A robot's wheel axle is clamped to the chassis by a nut. The axle's shoulder is narrow, and the next part in the stack is a soft steel washer 22.5 mm across that the shoulder would dent. This part goes between them.

- Axle end: 14 mm thread with two flats 10 mm apart. The flats run into the shoulder with a 0.5 mm radius.
- Shoulder: 16 mm across.
- Clamping force: about 14 kN.
- The wheel's load bends the joint with 33 N m, and with 99 N m in a rare knock.
- The soft washer should see no more than 100 MPa from the clamping.
- At most 5 mm of the axle's length is free for it.
- It may get wet. 20,000 a year.

The shoulder touches only a thin ring and two segments, about 60 mm². At 14 kN that is about 235 MPa, enough to dent soft sheet, so the washer is stamped from C45 and zinc plated.

The force spreads at roughly 45 degrees. Through 3.5 mm it grows from 16 to 23 mm across, which covers the next washer; the outside is 24 mm. The soft washer then sees 14 kN over about 257 mm², some 55 MPa.

The hole follows the axle: 14.2 mm round, with flats 11.2 mm apart. They are wider than the axle's flats on purpose. A close-fitting hole would ride up on the 0.5 mm radius and never reach the shoulder.

Bending adds up to 200 MPa at one edge if the shoulder carries all of it. Slight dents there are possible and need a test.

A knock is worse than three times that. 600 MPa is more than the clamping's 235 MPa, so the far edge lifts off. The 14 kN then stands 99 / 14 = 7.1 mm off centre, on some 9 mm² of the shoulder's rim. That is about 1600 MPa, which dents C45. The nut's side takes a share of the bending that is not known, so the test must include the knock and show how much clamping is left after it.

The model, in CadQuery:

```python
"""Spacer washer."""

import cadquery as cq

THREAD_D = 14
FLATS = 10  # for a 10 mm chassis slot
FLAT_BLEND = 0.5  # into the shoulder
SPACER_T = 3.5
WASHER_PLAY = 0.2
SPACER_D = 24
SPACER_FLATS = FLATS + 2 * FLAT_BLEND  # its hole clears the flats' blends


def keyed_washer(d, t, flats=FLATS):
    """A washer, with a hole that fits the axle's flats."""
    hole = (
        cq.Workplane("XY")
        .circle((THREAD_D + WASHER_PLAY) / 2)
        .extrude(t)
        .intersect(cq.Workplane("XY").rect(flats + WASHER_PLAY, d).extrude(t))
    )
    return cq.Workplane("XY").circle(d / 2).extrude(t).cut(hole)


result = keyed_washer(SPACER_D, SPACER_T, SPACER_FLATS)
```
